- Under each foot of a boat's carry handle, this part spreads the pull into the thin plastic deck.
- Datum: the handle's M6 screw, at the underside of the deck's ledge. x outboard, z up.
- The deck is 2.5 mm ASA. Its ledge is flat on top from x −21 to x +16.5.
- At the outboard edge the wall falls at 79.3° to the horizontal, for about 32 mm below the datum.
- At the inboard edge the wall rises at 73.8°, for about 28 mm above it.
- Inside the deck these corners are rounded to about 3 mm outboard and 7.5 mm inboard.
- The section stays constant for only 24 mm along the boat, centred on the screw.
- Load: 350 N, up or sideways, all on one foot in the worst case.
- Damp, sometimes salty air inside the hull.
- 600 a year.

A flat washer would leave the ledge to bend. The two walls beside it are stiff in their own plane, so the plate must reach both. That makes it a Z: one leg down the outboard wall, one up the inboard wall.

I laser-cut it from 3 mm 5052, which bends well, and fold it on a brake with an inside radius of 4 mm. It is 24 mm wide, as far as the deck's section stays constant.

The legs lie parallel to the walls, with 0.5 mm left for adhesive. Their flats are about 25 and 20 mm long, so they bond over 24 × 45 = 1,080 mm². At 350 N that is 0.3 MPa, even without the ledge.

The 6.6 mm hole comes within 5 mm of the outboard bend, which would pull it oval. It is drilled after bending.

The part in CadQuery (millimetres):

```python
"""Handle plate. Bonded under the ledge and to the walls on both sides of it, so that a handle's foot pulls on them and does not bend the thin ledge; x points outboard"""

import math
import cadquery as cq

WALL = 2.5  # of the formed shells
DECK_AFT = [(233, 152, 0), (216, 172, 30), (205, 183, 40), (199, 197, 30), (193, 208, 30), (184, 235, 25), (151, 245.5, 40), (121, 245.5, 45), (91, 259.5, 25)]
DECK_WAIST = [*DECK_AFT[:6], (153, 244.5, 30), (121, 244.5, 45), (91, 245, 25)]
DECK_SHOULDER = [(233, 153, 0), (223, 170, 14), (219, 177, 14), (212.5, 211.5, 5), (175, 211.5, 5), (167, 239, 8), (155, 244.5, 12), *DECK_WAIST[7:]]
HANDLE_X = 196
HANDLE_PLATE_WIDTH, HANDLE_PLATE_THICK, HANDLE_PLATE_LEGS, HANDLE_PLATE_R, HANDLE_PLATE_GLUE = 24, 3, (30, 24), 4, 0.5  # legs: outboard, inboard
CLEAR = {2: 2.4, 3: 3.4, 4: 4.5, 6: 6.6, 12: 12.3, 16: 16.3, 20: 20.3}


def shoulder_wall(on_ledge, beyond):
    """The slope of the wall at one side of the deck's ledge, and where the handle plate's middle turns to follow it."""
    (x0, z0, _), (x1, z1, _) = on_ledge, beyond
    slope, half = math.atan((z1 - z0) / (x0 - x1)), HANDLE_PLATE_THICK / 2
    return slope, x0 - HANDLE_X + (WALL + half) / math.tan(slope) - (WALL + HANDLE_PLATE_GLUE + half) / math.sin(slope)


HANDLE_PLATE_BENDS = [shoulder_wall(DECK_SHOULDER[3], DECK_SHOULDER[2]), shoulder_wall(DECK_SHOULDER[4], DECK_SHOULDER[5])]  # outboard, inboard


def leg_side(slope, x, leg, way, side):
    """The bend's corner and the leg's end, on the plate's upper (side 1) or lower (side -1) face."""
    half = HANDLE_PLATE_THICK / 2
    return [
        (x + side * half * math.tan(slope / 2), -half + side * half),
        (x + way * leg * math.cos(slope) + side * half * math.sin(slope), -half - way * leg * math.sin(slope) + side * half * math.cos(slope)),
    ]


def corners(*points):
    """Selects the edges across the plate at these points of its profile."""
    first, second = (cq.selectors.NearestToPointSelector((x, 0, z)) for x, z in points)
    return first + second


(out_top, out_under), (in_top, in_under) = (
    [leg_side(slope, x, leg, way, side) for side in (1, -1)]
    for (slope, x), leg, way in zip(HANDLE_PLATE_BENDS, HANDLE_PLATE_LEGS, (1, -1))
)

result = (
    cq.Workplane("XZ")
    .polyline([*in_top[::-1], *out_top, *out_under[::-1], *in_under])
    .close()
    .extrude(HANDLE_PLATE_WIDTH / 2, both=True)
    .edges(corners(in_top[0], out_under[0]))  # inside of the bends
    .fillet(HANDLE_PLATE_R)
    .edges(corners(in_under[0], out_top[0]))  # outside of the bends
    .fillet(HANDLE_PLATE_R + HANDLE_PLATE_THICK)
    .cut(cq.Workplane("XY").circle(CLEAR[6] / 2).extrude(HANDLE_PLATE_THICK * 2, both=True))
)
```
